Background: a suspension arm on a tracked carrier is a fork of two parallel steel plates. The fork has a wheel outside each plate. It lacks bracing behind these wheels, and it needs something to meet the bump stop.

Requirements, measured from the fork's middle plane:
- The plates' inner faces are at ±20 mm. Each is 5 mm thick and has a 12 mm hole for this part, in line with the other.
- At full bump a rubber buffer, 18 mm across at its tip, presses on it midway between the plates with about 2 kN.
- Skid turns push the wheels sideways, and the plates must not lean over like a parallelogram.
- Each wheel's rim turns 2.5 mm from its plate. A screw head over the hole must be under 19 mm across and 10 mm high, to stay clear inside the hollow wheel.
- The plates go on from each side, and must come off again for new bushes.
- Mud, water and grit.
- 480 a year.

One round bar can be both brace and stop. It is turned from 24 mm 6061, wider than the buffer's tip, and needs no set angle because every side of it is the same.

The shoulders are 40 mm apart and set the plates' distance. A 12 mm spigot at each end centres the plate. It is 4 mm long in a 5 mm plate, so a flanged M8 screw clamps the plate hard against the shoulder instead of bottoming on the spigot. That clamped ring, 23 mm across, is what keeps the fork square in a skid turn. The screw has a button head, 17.8 mm across its flange and 4.4 mm high, which stays clear inside the wheel.

The threads are 18 mm deep from each end, and the screws use 15 of them, nearly two diameters of grip in aluminium. A core hole runs right through.

The buffer's 2 kN gives 2,000 × 40 / 4 = 20 N m, or about 15 MPa in the hollow section, so steel isn't needed. It is anodised against the wet, with the threads masked.

The model, in build123d:

```python
"""Striker. Screwed between the plates of a suspension arm, it braces them against side load and meets the rubber buffer at full bump."""

from build123d import *

WIDE_GAP = 40
STRIKER_D = 24
STRIKER_PIN_D = 12
STRIKER_PIN_L = 4
STRIKER_THREAD = (8, 18)
PITCH = {3: 0.5, 4: 0.7, 5: 0.8, 6: 1, 8: 1.25, 10: 1.5, 16: 2}


def polygon(corners, plane=Plane.XY):
    """A sketch through the corners; a third number rounds that corner."""
    with BuildSketch(plane) as sketch:
        Polygon(*[c[:2] for c in corners], align=None)
        for x, y, radius in (c for c in corners if len(c) == 3):
            fillet(sketch.vertices().sort_by_distance((x, y, 0))[0], radius)
    return sketch.sketch


def section(corners):
    """Half the section of a round piece, as (radius, z); a third number chamfers that corner."""
    points = []
    for before, corner, after in zip(corners[-1:] + corners, corners, corners[1:] + corners):
        here = Vector(*corner[:2])
        ends = [here + (Vector(*other[:2]) - here).normalized() * corner[2] for other in (before, after)] if len(corner) == 3 else [here]
        points += [(p.X, p.Y) for p in ends]
    return polygon(points, Plane.XZ)


def turned(corners):
    with BuildPart() as part:
        revolve(section(corners), Axis.Z)
    return part.part


(size, depth), r, pin, shoulder = STRIKER_THREAD, STRIKER_D / 2, (STRIKER_PIN_D - 0.05) / 2, WIDE_GAP / 2
core, end = (size - PITCH[size]) / 2, shoulder + STRIKER_PIN_L
half = [(r, shoulder, 0.5), (pin, shoulder), (pin, end, 0.5), (size / 2, end), (size / 2, end - depth), (core, end - depth)]

result = turned(half + [(radius, -z, *edge) for radius, z, *edge in half[::-1]])
```
